Two identical posts hold a light sunshade above a robot cart, one at the front right corner of its sheet-metal bay and one at the rear right. All fixings are M6. Heights count from the lower of two bay bolts; the other is at 40 mm. These bolts lie 10.5 mm in from the bay's corner and pass through its side at the front post, but through its rear face at the rear post. A brace is bolted on at 560 mm and the shade's arm at 702 mm. The arm rises at 21.5° across the cart, and its top flange passes 11 mm above its bolt. The rear post also carries a stop button on bolts at 287 and 327 mm. The button stands 25.5 mm beside these bolts, toward the cart's middle, and someone may strike it forward with 250 N at 314 mm. Twenty posts are made a year.

One part must bolt through either of two square faces, so it is an angle, 25 x 25 mm, with the same slots in both legs. The slots are 22 x 6.6 mm at 40 mm pitch. They meet the bay and brace bolts exactly, and their length takes up the stop button's offset. The arm gets a round hole, since it must not shift.

The blow on the button sets the metal. It acts 274 mm above the upper bay bolt: 250 N x 0.274 m = 69 N m. Through the slots a 2 mm angle keeps about 270 mm³, so the stress is 253 MPa, and near 300 because an open angle also bends sideways. The blow also twists the post, for the button stands 37 mm from the angle's corner, about which an open angle turns: 250 N x 0.037 m = 9.3 N m. On the slotted legs that is a shear of 9300 N mm x 2 mm / 93 mm⁴ = 200 MPa, and bending and twist together come to about 460 MPa. S235 would yield, and so would S355, by about 100 MPa. The post is therefore made of S700MC, still 2 mm thick, which leaves 240 MPa to its yield. It is folded to 3 mm inside, because this steel may crack on a 2 mm bend. The blow is still to be tested. The stop button's plate ends 2 mm short of the rear post's other leg, so its edge would ride 0.2 mm up the bend: the plate's designer is asked to chamfer that edge by 1.5 mm.

The blank is laser-cut with all its slots, folded once and powder coated. Its top is cut at 21.5°, so that it follows the arm and stays under the flange.

The part in CadQuery (millimetres):

```python
"""Post. Its foot lies on z = 0, 18 below the lower bay bolt; the constants POST_Z, POST_SLOT_Z, PIVOT_Z and POST_TOP are heights above the ground."""

import math
import cadquery as cq

CLEAR = {2: 2.4, 2.5: 2.9, 3: 3.4, 4: 4.5, 5: 5.5, 6: 6.6, 8: 9, 10: 11}
ANGLE_W = 25
POST_T = 2
POST_R = 3  # inside the bend: 1.5 times the thickness, for S700MC
SLOT_L = 22
SLOT_PITCH = 40
POST_Z, POST_SLOT_Z, POST_SLOTS, PIVOT_Z, POST_TOP = 380, 398, 18, 1100, 1104
ARM_SLOPE = 21.5


def make_post():
    half, top, pivot = ANGLE_W / 2, POST_TOP - POST_Z, PIVOT_Z - POST_Z
    heights = [POST_SLOT_Z - POST_Z + k * SLOT_PITCH for k in range(POST_SLOTS)]
    bend = POST_R + POST_T

    angle = (
        cq.Workplane("XY")
        .moveTo(-half, 0)
        .lineTo(half - bend, 0)
        .tangentArcPoint((half, bend), relative=False)
        .lineTo(half, ANGLE_W)
        .lineTo(half - POST_T, ANGLE_W)
        .lineTo(half - POST_T, bend)
        .tangentArcPoint((half - bend, POST_T), relative=False)
        .lineTo(-half, POST_T)
        .close()
        .extrude(top)
    )
    # follows the arm
    tip = (
        cq.Workplane("XZ")
        .polyline([(-half, top), (half - 5, top), (-half, top + (ANGLE_W - 5) * math.tan(math.radians(ARM_SLOPE)))])
        .close()
        .extrude(-POST_T)
    )
    front_slots = (
        cq.Workplane("XZ")
        .pushPoints([(0, z) for z in heights])
        .slot2D(SLOT_L, CLEAR[6], 90)
        .extrude(-POST_T)
    )
    side_slots = (
        cq.Workplane("YZ", origin=(half - POST_T, 0, 0))
        .pushPoints([(half, z) for z in heights])
        .slot2D(SLOT_L, CLEAR[6], 90)
        .extrude(POST_T)
    )
    pivot_hole = cq.Workplane("XZ").center(0, pivot).circle(CLEAR[6] / 2).extrude(-POST_T)

    return angle.union(tip).cut(front_slots).cut(side_slots).cut(pivot_hole)


result = make_post()
```
